Each of the rover's three suspension beams swings on a pin, and this part holds the pin's bearings in the beam. Three a year.

The beam is a box tube 88 wide, 100 high, 3 thick. Datum: the pin's axis, crosswise, 2 mm below the tube's underside. The underside has a window 82 × 145 mm with 4.5 mm corner radii, centred on the axis; the part goes in there.

Bearings: two 32006 taper rollers, 55 mm outside, cups 13 wide, with their backs inward at 24 mm from the middle. A cheek lies on each side of the tube. Its 65.96 mm spigot passes a 66.4 mm hole in the tube's side, centred on the axis, and reaches 3 mm past the tube's inner wall, and its four M6 screws stand at ±64 along the beam, 17 and 38 above the axis.

Worst load, at the rear: 1.7 kN of weight and 840 N·m tilting the pin. Below the axis there is room for 50 mm.

The tilting moment decides this part: the bearings must stay square in a thin tube. I mill it from a block of 6061-T6, 144 mm long and 81.96 wide, fitted to its own tube with 0.04 mm of play, so it bears on the side walls at once. The vertical corners have 4 mm bevels, because square ones would foul the window's round corners, and the top edges have a 1 mm lead-in.

An 84 mm round boss hangs below the tube, since the axis lies outside it. The cup seats are bored 0.06 mm tight, with floors 48 mm apart. Outside them a 66 mm recess centres each cheek's spigot. The spigot doesn't hold the tube: the tube's wall lies only above it, with 0.2 mm of room, and the wheels push the tube up, away from it. Friction must do it, on both faces of each wall, under the M6 screws in their threads 16 deep. The walls are 85 mm apart, so the tilting moment pushes one of them up with 9.9 kN, and half the weight makes it 10.7 kN. Stainless screws, at 6 kN each, would slip: with a friction of 0.15, the four on that side hold 4 × 6 × 0.15 × 2 = 7.2 kN. So the screws must be class 12.9 cap screws on hardened washers, tightened to 12 kN each, which hold 14.4 kN.

Two windows of 22 × 34 mm take out weight between bearings and screws. They leave over 14 mm of metal round the cups.

The model, in CadQuery:

```python
"""Pivot block."""

import math

import cadquery as cq

SIDES = (1, -1)
PITCH = {2: 0.4, 3: 0.5, 4: 0.7, 5: 0.8, 6: 1.0, 8: 1.25}  # metric coarse threads
LEAD_IN = 0.5
PLAY = 0.04
PRESS = 0.02
BEAM_W = 88
BEAM_T = 3
BEAM_Z = 2
BLOCK_TOP = 60
BOSS_D = 84
CHEEK_SPIGOT = 66
BLOCK_W, BLOCK_L, BLOCK_BEVEL, BLOCK_LEAD_IN = BEAM_W - 2 * BEAM_T - PLAY, 144, 4, 1  # each block is milled to suit its tube; its bevelled corners pass the window's round ones
BLOCK_WINDOW = (44, 37)
CHEEK_PILOT = 3
CHEEK_SCREWS = [(a * 64, z) for a in SIDES for z in (17, 38)]
TAPER = (30, 55, 17, 13)  # taper roller bearing 32006: bore, outside, width, cup width
CUP_SEAT = TAPER[1] - 3 * PRESS

half, seat, pilot = BLOCK_W / 2, BEAM_W / 2 - BEAM_T - TAPER[2], CHEEK_PILOT + 0.4


def sink(part, points, steps):
    """Takes a round form, given as (diameter, depth) steps, out of both cheeks of the part at each (y, z) point."""
    edge = [(half, 0), *[(half - z, d / 2) for d, z in steps]]
    form = cq.Workplane("XY").polyline(edge).close().revolve(360, (0, 0, 0), (1, 0, 0))
    for y, z in points:
        tool = form.translate((0, y, z))
        part = part.cut(tool).cut(tool.mirror("YZ"))
    return part


def tap(part, points, m, depth):
    core, floor = round(m - PITCH[m] + 0.01, 1), depth + 2.5 * PITCH[m]
    return sink(part, points, [(m, 0), (m, depth), (core, depth), (core, floor), (0, floor + 0.3 * core)])


def boss(length, low, top, r=9):
    """A bar with a round boss below it, blended into the bar's underside with radius r."""
    boss_r = BOSS_D / 2
    y = math.sqrt((boss_r + r) ** 2 - (low - r) ** 2)  # centre of the blend
    ty, tz = (c * boss_r / (boss_r + r) for c in (y, low - r))  # where the blend meets the boss
    return (
        cq.Workplane("YZ")
        .moveTo(-length / 2, top)
        .lineTo(length / 2, top)
        .lineTo(length / 2, low)
        .lineTo(y, low)
        .tangentArcPoint((ty, tz), relative=False)
        .threePointArc((0, -boss_r), (-ty, tz))
        .tangentArcPoint((-y, low), relative=False)
        .lineTo(-length / 2, low)
        .close()
        .extrude(half, both=True)
        .edges("|X and (<Y or >Y)")
        .fillet(3)
    )


plan = cq.Workplane("XY").box(BLOCK_W, BLOCK_L, 2 * BLOCK_TOP).edges("|Z").chamfer(BLOCK_BEVEL)
end = cq.Workplane("XY").box(BLOCK_W, 2 * BLOCK_L, 2 * BLOCK_TOP).edges("|Y and >Z").chamfer(BLOCK_LEAD_IN)
windows = (
    cq.Workplane("YZ")
    .pushPoints([(s * BLOCK_WINDOW[0], BLOCK_WINDOW[1]) for s in SIDES])
    .rect(22, 34)
    .extrude(half + 1, both=True)
    .edges("|X")
    .fillet(9)
)

block = boss(BLOCK_L, BEAM_Z, BLOCK_TOP).intersect(plan).intersect(end).cut(windows)
block = sink(block, [(0, 0)], [
    (CHEEK_SPIGOT + 1, 0), (CHEEK_SPIGOT, LEAD_IN), (CHEEK_SPIGOT, pilot),
    (TAPER[1] + 1, pilot), (CUP_SEAT, pilot + LEAD_IN), (CUP_SEAT, half - seat),
    (TAPER[1] - 7, half - seat), (TAPER[1] - 7, half), (0, half),
])
block = tap(block, CHEEK_SCREWS, 6, 16)

result = block
```
